We need 3,000 bezels a year to frame the touchscreen in the head of a cleaning robot and hold the head together. All depths count from the front of the glass, and heights and widths from its centre: the glass is 376 x 184 x 3 mm with round ends and lies on 1 mm tape, a 266 x 158 x 6 mm screen is bonded behind its middle, and a camera with a 19.8 mm barrel looks out of the top at 60 mm depth. The rear cover meets the bezel at 85 mm depth on a round-ended rim of 406 x 214 mm, and four 4.2 mm tapping screws come from behind at ±153 and ±30 mm, through a cover floor whose inner face is 109 mm deep; glass and screen weigh 0.85 kg, and the room is at 5 to 40 °C.

A frame with a recess, a camera port and deep screw posts suits injection moulding, here in PC-ABS with a 3 mm wall. The outside swells from 384 x 192 mm at the face to the 406 x 214 mm rim, so it releases forward.

The recess is 4 mm deep, which sets glass and tape flush. It leaves 0.6 mm round the glass. Over 20 degrees the plastic moves 376 x 0.000061 x 20 = 0.46 mm more than the glass, or 0.23 at each end, so the gap never closes. A 268 x 160 mm window passes the screen.

Four hollow towers run back from the recess and end in 8.6 mm bosses at 109 mm depth, with 3.4 mm pilot holes. They are cored from the front by 19 mm wells, which keeps their walls at 2.5 mm and hides the openings under the glass. No screw shows. The camera's port needs a side core.

The model, in FreeCAD:

```python
"""Bezel."""

import math
import FreeCAD as App
import Part
from FreeCAD import Vector

SIDES = (1, -1)
PILOT = 3.4  # for 4.2 tapping screws
WALL = 3
DRAFT = 1
REAR_PORT_D = 20
GLASS_W = 376
GLASS_H = 184
GLASS_T = 3
BEZEL = ((0, 96), (-3, 98.5), (-12, 102.5), (-30, 106), (-85, 107))  # depth, radius of the round ends
HEAD_BACK = ((-85.3, 107), (-91, 103), (-97, 96), (-106, 90), (-112, 82))
TOWERS = tuple((s * 153, v) for s in SIDES for v in (30, -30))
SCREEN_W = 266
SCREEN_H = 158
TAPE_T = 1  # the foam tape behind the glass lets the bezel grow with heat
GLASS_SEAT = -GLASS_T - TAPE_T
TOP_CAMERA_AT, TOP_CAMERA_SEAT = (0, -60), 103.3  # in the crown of the bezel


def peg(base, way, d, draft=0):
    """A round bar that is d across at base."""
    length = way.Length
    if not draft:
        return Part.makeCylinder(d / 2, length, base, way)
    return Part.makeCone(d / 2, d / 2 - length * math.tan(math.radians(draft)), length, base, way)


def pegs(spots, d, start, end, draft=0):
    return [peg(Vector(x, y, start), Vector(0, 0, end - start), d, draft) for x, y in spots]


def oval(radius, z):
    """A closed wire with round ends, each drawn as two quarter arcs."""
    c = (GLASS_W - GLASS_H) / 2
    k = radius * math.sqrt(0.5)
    right, left = Vector(c + radius, 0, z), Vector(-c - radius, 0, z)
    a, b = Vector(-c, -radius, z), Vector(c, -radius, z)
    d, e = Vector(c, radius, z), Vector(-c, radius, z)
    return Part.Wire([
        Part.Arc(left, Vector(-c - k, -k, z), a).toShape(),
        Part.LineSegment(a, b).toShape(),
        Part.Arc(b, Vector(c + k, -k, z), right).toShape(),
        Part.Arc(right, Vector(c + k, k, z), d).toShape(),
        Part.LineSegment(d, e).toShape(),
        Part.Arc(e, Vector(-c - k, k, z), left).toShape(),
    ])


def barrel(rows, inset=0):
    return Part.makeLoft([oval(r - inset, z) for z, r in rows], True, True)


def bezel_room():
    return barrel(((GLASS_SEAT - WALL, 100), *BEZEL[2:], (-130, BEZEL[-1][1] + 2)), WALL)


def glass_pocket():
    r = (GLASS_H + 1.2) / 2
    return barrel(((GLASS_SEAT, r), (1, r + (1 - GLASS_SEAT) * math.tan(math.radians(2)))))


def tower_wells():
    return pegs(TOWERS, 19, 0, -94, 2)


def top_camera_port():
    x, z = TOP_CAMERA_AT
    start = TOP_CAMERA_SEAT - 1
    return peg(Vector(x, start, z), Vector(0, 150 - start, 0), REAR_PORT_D, -DRAFT)


def screen_window():
    w, h = SCREEN_W + 2, SCREEN_H + 2
    box = Part.makeBox(w, h, 10, Vector(-w / 2, -h / 2, -10))
    return box.makeFillet(3, [e for e in box.Edges if e.BoundBox.ZLength > 5])


floor = HEAD_BACK[-1][0] + WALL
bezel = barrel(BEZEL)
bezel = bezel.cut([bezel_room(), glass_pocket()])
bezel = bezel.fuse(pegs(TOWERS, 23.6, GLASS_SEAT - 1, -96.5, 2) + pegs(TOWERS, 8.6, -96, floor, DRAFT))
bezel = bezel.cut(tower_wells() + [screen_window(), top_camera_port()])
bezel = bezel.cut(pegs(TOWERS, PILOT, floor, -90))

result = bezel.removeSplitter()
Part.show(result)
```
